- A contrasting band round a robot's hat. It also holds the hat's camera in line.
- Datum: the hat crown's lower edge and its axis.
- Crown: a cone, 85 mm in radius at the datum and 77 mm at 90 mm up. The band goes on from above.
- The crown's radius may vary by about 0.15 mm with its wall and paint.
- Camera: a barrel 14.3 mm across, square to the cone, at the front, 24 mm up. It is bonded into the band; the crown's own hole is larger.
- Two screw heads, 5.5 mm across, bear on the crown at the back, 15° to each side of the middle and 24 mm up. They must stay reachable with the band in place.
- No load beyond the camera's 8 g. One per robot, 100 robots a year.

On a cone that narrows 8 mm over 90 mm, a radius error of 0.15 mm moves the band up or down by 1.7 mm. The band therefore has to work anywhere within about 2 mm of its place.

The two holes at the back are 10 mm wide round 5.5 mm heads. The screws clamp the crown alone and stay reachable wherever the band settles. The camera's hole is close, 14.5 mm, because here the band locates the camera.

The band runs from 10 to 38 mm above the crown's edge, so the camera sits at mid-height. It is 1.75 mm thick and follows the cone with 0.15 mm for adhesive. It carries almost nothing, so it can be this thin.

It is printed in ABS as a closed ring, standing on its edge. That leaves no seam to hide, and the outside is sanded and painted.

The model, in FreeCAD:

```python
"""Hat band. z is the height over the floor the robot stands on: the crown's lower edge lies at z = 1430, its axis is the z axis, and the front is toward -y."""

import math
import FreeCAD as App
import Part
from FreeCAD import Vector

BOND = 0.15
HEAD_TOP = 1425
HAT_SEAT, HAT_TOP, CROWN_R, HAT_BAND, HAT_CAMERA_Z = HEAD_TOP + 5, 1520, (85, 77), (1440, 1468), 1454
HAT_SCREW_TURNS = (75, 105)


def pierce(shape, holes):
    """Holes (diameter, places) through a shell, square to it."""
    drills = [
        Part.makeCylinder(d / 2, 14, Vector(0, 0, 6 - 14)).transformed(place.toMatrix())
        for d, places in holes for place in places]
    return shape.cut(drills)


def crown_radius(z):
    return CROWN_R[0] + (CROWN_R[1] - CROWN_R[0]) * (z - HAT_SEAT) / (HAT_TOP - HAT_SEAT)


def on_crown(turn):
    lean = math.degrees(math.atan2(CROWN_R[0] - CROWN_R[1], HAT_TOP - HAT_SEAT))
    around = App.Placement(Vector(0, 0, 0), App.Rotation(Vector(0, 0, 1), turn))
    outward = App.Placement(
        Vector(crown_radius(HAT_CAMERA_Z), 0, HAT_CAMERA_Z), App.Rotation(Vector(0, 1, 0), 90 - lean))
    return around * outward


def hat_holes(camera, screws):
    """The camera sits in the band and the screws bear on the crown, so that the band may seat 2 mm high or low on its cone."""
    return [(camera, [on_crown(270)]), (screws, [on_crown(turn) for turn in HAT_SCREW_TURNS])]


def crown_cone(out):
    low, high = HAT_BAND
    return Part.makeCone(crown_radius(low) + out, crown_radius(high) + out, high - low, Vector(0, 0, low))


band = crown_cone(1.9).cut(crown_cone(BOND))
band = pierce(band, hat_holes(14.5, 10))

result = band
Part.show(result)
```
